Design the perforated basket that holds the clove in a garlic press. Pivot at x = 0, z = 10; frame underside at z = 0.

- It drops into a frame open above and below: inside x = 15 to 51, y = ±13, corners rounded to 2.5 mm, top edges at z = 20, 2 mm thick. The frame's rear wall may serve as the basket's.
- On the mid-plane the frame has a flared gap at each end. The front one is 3.5 mm wide at x = 11.6. The lever turns in it; when shut, its edge stands at x = 10 and passes over at z = 15, with a 4 mm radius between. The rear one closes from 11 mm at x = 51 to nothing at x = 56.5; pulp must not drop through it.
- A presser 20.2 mm wide swings in, front edge 19.1 mm from the pivot, and stops at z = 1.2. Its rear edge turns up at x = 50.2 with a 3 mm outside radius. A 2 mm spur behind it rises at 50° from x = 48.3 to 52.7.
- 652 N on the floor.
- Pieces under 2.5 mm; pulp is knifed off below.
- Lifts out by hand for washing, and fits one way only.
- 200,000 a year.

Leaving the rear open lets a brush in from that end, so the basket is a U with a front wall. I use 1.2 mm quarter-hard 304: across the middle row of holes, 652 × 19 / 8 over 21 × 1.2² / 6 gives 307 MPa against a yield of 515. The corner reliefs are stressed higher and need a test.

The floor has 41 holes of 1.8 mm, staggered to leave 1.5 mm webs for the punches. Its underside is at z = −0.5, proud of the frame for the knife.

Lips spanning 35 mm rest on the frame and give fingers a hold. The 1.2 mm bends under them fill the 1.1 mm side play and centre the basket.

The front wall leans in by 13° to follow the presser's arc. Its 3 mm tab lies in the front gap and fouls the rear one if the basket is reversed. At the rear a 50° ramp leads the basket in, and its tongue shuts the V from below. A tongue that ends at x = 52.7 leaves the V 3.1 mm wide behind it, and pulp can drop through. Mine therefore runs on to x = 53.8 in a point 1 mm wide at its end, 0.2 mm clear of the V's walls. Behind it nothing thicker than 0.9 mm passes, half the width of a hole in the floor; with the basket pushed forward through its 0.6 mm of play it is 1.2 mm, two thirds of a hole.

A progressive die and a multi-slide form it; laser seams join front wall and sides.

The model, in FreeCAD:

```python
"""Basket. The floor's underside lies on z = 0 and its middle on x = 0: the brief's z = -0.5 and x = 33."""

import math

import FreeCAD as App
import Part
from FreeCAD import Vector

FRAME_T = 2
FRAME_H = 20
BOX_W = 30
EDGE_R = 1  # corners of the tab and the tongue
BASKET_T = 1.2
BASKET_R = BASKET_T  # inside
BASKET_PLAY = 1.1  # a side; the bends under the lips fill it and centre the basket
BASKET_L = 33  # of the sides and lips, which stay off the chamber's round corners
BASKET_W = BOX_W - 2 * FRAME_T - 2 * BASKET_PLAY
FLOOR_Z = -0.5  # the underside stands proud of the frame, for the knife
FLOOR_L = 30  # between the bends
FLOOR_W = BASKET_W - 2 * (BASKET_R + BASKET_T)
LEAD_IN = 7  # height of the chamfers at the sides' lower corners
WALL_ANGLE = 103  # the front wall leans in along the presser's arc
WALL_L = 8
SEAM = 0.1  # between front wall and sides; a laser weld closes it
END_W = BASKET_W - 2 * (BASKET_T + SEAM)  # of front wall and ramp
KEY_W = 3  # a tab on the front wall lies in the frame's front gap, so the basket can't go in backwards
KEY_L = 4.7
RAMP_ANGLE = 50  # the floor's rear edge turns up to the frame's wall and leads the basket in
RAMP_L = 1.4
TONGUE_W = 6.4  # the ramp's tongue shuts the frame's V from below
TONGUE_NECK = 1.6  # where its point begins
TONGUE_L = 3  # up to the point
POINT_W = 1  # at its end; the point runs on into the narrow part of the V
POINT_L = 1.8
RELIEF_D = 1.5  # at the floor's corners
LIP_SPAN = 35
LIP_R = 3.5
HOLE_D = 1.8
HOLE_PITCH = 5.7
ROW_PITCH = 1.7
HOLE_ROWS = (5, 4, 5, 4, 5, 4, 5, 4, 5)  # holes in each staggered row


def rounded(corners):
    """A face through corners (x, y, radius)."""
    points = [Vector(x, y, 0) for x, y, radius in corners]
    arcs = []  # start, middle and end of each corner
    for k, point in enumerate(points):
        radius = corners[k][2]
        if not radius:
            arcs.append((point, point, point))
            continue
        back = (points[k - 1] - point).normalize()
        ahead = (points[(k + 1) % len(points)] - point).normalize()
        half_angle = back.getAngle(ahead) / 2
        reach = radius / math.tan(half_angle)
        middle = point + (back + ahead).normalize() * (radius / math.sin(half_angle) - radius)
        arcs.append((point + back * reach, middle, point + ahead * reach))
    edges = []
    for k, (start, middle, end) in enumerate(arcs):
        edges.append(Part.LineSegment(arcs[k - 1][2], start).toShape())
        if corners[k][2]:
            edges.append(Part.Arc(start, middle, end).toShape())
    return Part.Face(Part.Wire(edges))


def symmetric(half):
    """Corners with their mirror images about x = 0."""
    return half + [(-x, y, radius) for x, y, radius in reversed(half)]


def ramp_corners():
    """Half the ramp's end, across and along it, from its side to the tongue's tip."""
    return [
        (END_W / 2, RAMP_L, 0),
        (TONGUE_W / 2, RAMP_L, EDGE_R),
        (TONGUE_NECK / 2, RAMP_L + TONGUE_L, EDGE_R),
        (POINT_W / 2, RAMP_L + TONGUE_L + POINT_L, EDGE_R / 2),
    ]


def floor_holes():
    """Middles of the holes that the garlic is pressed through."""
    return [
        ((k - (count - 1) / 2) * HOLE_PITCH, (row - (len(HOLE_ROWS) - 1) / 2) * ROW_PITCH)
        for row, count in enumerate(HOLE_ROWS)
        for k in range(count)
    ]


def after_bend(part, angle):
    """The part, moved to where the basket's sheet goes on after a bend that starts at the x axis."""
    return part.rotated(Vector(0, 0, BASKET_R + BASKET_T), Vector(1, 0, 0), angle)


def flange(angle, width, half):
    """A bend of the basket's sheet, and the flat beyond it with these corners on each side."""
    section = Part.makePolygon([
        Vector(-width / 2, 0, 0),
        Vector(-width / 2, 0, BASKET_T),
        Vector(width / 2, 0, BASKET_T),
        Vector(width / 2, 0, 0),
        Vector(-width / 2, 0, 0),
    ])
    bend = Part.Face(section).revolve(Vector(0, 0, BASKET_R + BASKET_T), Vector(1, 0, 0), angle)
    flat = rounded(symmetric([(half[0][0], 0, 0), *half])).extrude(Vector(0, 0, BASKET_T))
    return bend.fuse(after_bend(flat, angle))


t, r, wall, lip, depth = BASKET_T, BASKET_R, BASKET_W / 2, LIP_SPAN / 2, FRAME_H - FLOOR_Z
sides = [(wall, 0, r + t), (wall, depth, r), (lip, depth, 0), (lip, depth + t, 0), (wall - t, depth + t, r + t), (wall - t, t, r)]
flanks = [(FLOOR_L / 2, 0, 0), (FLOOR_L / 2, r + t, 0), (BASKET_L / 2, r + t + LEAD_IN, 0), (BASKET_L / 2, depth + t, 0)]

key = (
    flange(WALL_ANGLE, KEY_W, [(KEY_W / 2, KEY_L, EDGE_R)])
    .rotated(Vector(0, 0, 0), Vector(0, 1, 0), 180)
    .translated(Vector(0, WALL_L, t))
)
front = (
    flange(WALL_ANGLE, FLOOR_W, [(END_W / 2, WALL_L, 0)])
    .fuse(after_bend(key, WALL_ANGLE))
    .translated(Vector(0, FLOOR_L / 2, 0))
    .rotated(Vector(0, 0, 0), Vector(0, 0, 1), 90)
)
rear = (
    flange(RAMP_ANGLE, FLOOR_W, ramp_corners())
    .translated(Vector(0, FLOOR_L / 2, 0))
    .rotated(Vector(0, 0, 0), Vector(0, 0, 1), -90)
)
outline = (
    rounded(symmetric(flanks))
    .extrude(Vector(0, 0, LIP_SPAN))
    .rotated(Vector(0, 0, 0), Vector(1, 0, 0), 90)
    .translated(Vector(0, lip, 0))
)
holes = [
    Part.makeCylinder(RELIEF_D / 2, r + t, Vector(x, y, 0))
    for x in (-FLOOR_L / 2, FLOOR_L / 2)
    for y in (-FLOOR_W / 2, FLOOR_W / 2)
]
holes += [Part.makeCylinder(HOLE_D / 2, r + t, Vector(x, y, 0)) for x, y in floor_holes()]

# the profile's x, y and z turn to y, z and x
basket = (
    rounded(symmetric(sides))
    .extrude(Vector(0, 0, BASKET_L))
    .rotated(Vector(0, 0, 0), Vector(1, 1, 1), 120)
    .translated(Vector(-BASKET_L / 2, 0, 0))
)
lip_corners = [
    edge
    for edge in basket.Edges
    if abs(edge.CenterOfMass.y) > lip - 0.01 and abs(edge.CenterOfMass.x) > BASKET_L / 2 - 0.01
]
basket = (
    basket.makeFillet(LIP_R, lip_corners)
    .common(outline)
    .fuse([front, rear])
    .cut(holes)
    .removeSplitter()
)

result = basket
Part.show(result)
```
